Please design the pillar that holds up the turret motor's plate inside a tracked inspection robot. Four of them stand on a base plate, and the motor's plate lies with its underside 71 mm above the base plate's top.

Both plates have countersunk holes for M5 on the pillar's axis, and the screws stand 10 mm out of each plate. The motor is 52 mm across. Its axis lies 22 mm to one side of the pillar's axis and 36 mm to the other.

At peak turret torque the gear teeth push the upper plate sideways. One pillar then gets up to 0.9 kN across its top, while the plates keep both ends square, and 1.8 kN along its axis. The space is sealed and dry. We need 48 a year.

Sideways load settles the diameter. With both ends held square, the end moment is 0.9 kN × 71 / 2 = 32 N m. The weakest section is the end, where the chamfer leaves 15 mm and the M6 thread takes out the middle. With the axial load, the 16 mm bar sees about 110 MPa there, against a yield of some 275 MPa for 6061-T6. A 12 mm bar would see about 295 MPa, which is too much.

The screws must also hold the ends square, and a 14 mm bar with M5 screws would fail there. An M5 screw in A4-80 clamps with about 6 kN, and the axial load can take away 1.8 kN of that. The rest holds 4.2 kN × 6.5 mm = 27 N m about the edge of the face, against the 32 N m, so the end would lift at peak torque. So the bar is 16 mm and both ends are tapped M6. Such a screw clamps with about 8.4 kN, which holds 6.6 kN × 7.5 mm = 50 N m. On a 14 mm bar it would hold 43 N m, but the 32 N m would press the 6.6 kN onto some 21 mm² at the edge of the face. That is about 320 MPa, over the yield; at 16 mm it is 45 mm² and about 150 MPa.

I ask the designer of the two plates to countersink these holes for M6 instead of M5, with screws of the same length. The upper plate ends 8 mm from the axes of two pillars, and should grow by 2 mm there to leave enough metal round the larger heads.

The pillar is plain bright bar, cut to 71 mm. Each end is faced, chamfered 0.5 mm and tapped M6 in a collet, so the round face stays square to the axis and no milling is needed. The full thread is about 12.5 mm deep and takes the 10 mm of screw without bottoming. At 16 mm the bar stands 8 mm clear of the motor.

CAD program (CadQuery, mm):

```python
"""Stand pillar."""

import cadquery as cq

LEAD_IN = 0.5
PITCH = {3: 0.5, 4: 0.7, 5: 0.8, 6: 1, 8: 1.25, 12: 1.75}  # ISO 261 coarse

FLOOR = -38
FRAME_T = 10
FRAME_TOP = FLOOR + FRAME_T
STAND = 43
PILLAR_D = 16


def bit(*profile):
    """The room that a round tool leaves, from its (diameter, depth) pairs."""
    points = [(0, -profile[0][1]), *((d / 2, -depth) for d, depth in profile)]
    return cq.Workplane("XZ").polyline(points).close().revolve(360, (0, 0, 0), (0, 1, 0))


def tapped(d, length):
    """Threads for those screws: blind, with the tap's run-out and the drill's point."""
    pitch = PITCH[d]
    core, end = d - pitch, length + 1.5 * pitch
    return bit((d, 0), (d, end), (core, end), (core, end + 2 * pitch), (0, end + 2 * pitch + 0.3 * core))


long = STAND - FRAME_TOP

# All screws are stainless, A4-80, and go in with medium thread locker.
thread = tapped(6, 11)

post = (
    cq.Workplane("XY")
    .circle(PILLAR_D / 2)
    .extrude(long)
    .faces("<Z or >Z")
    .edges()
    .chamfer(LEAD_IN)
    .cut(thread.mirror("XY"))
    .cut(thread.translate((0, 0, long)))
)

result = post
```
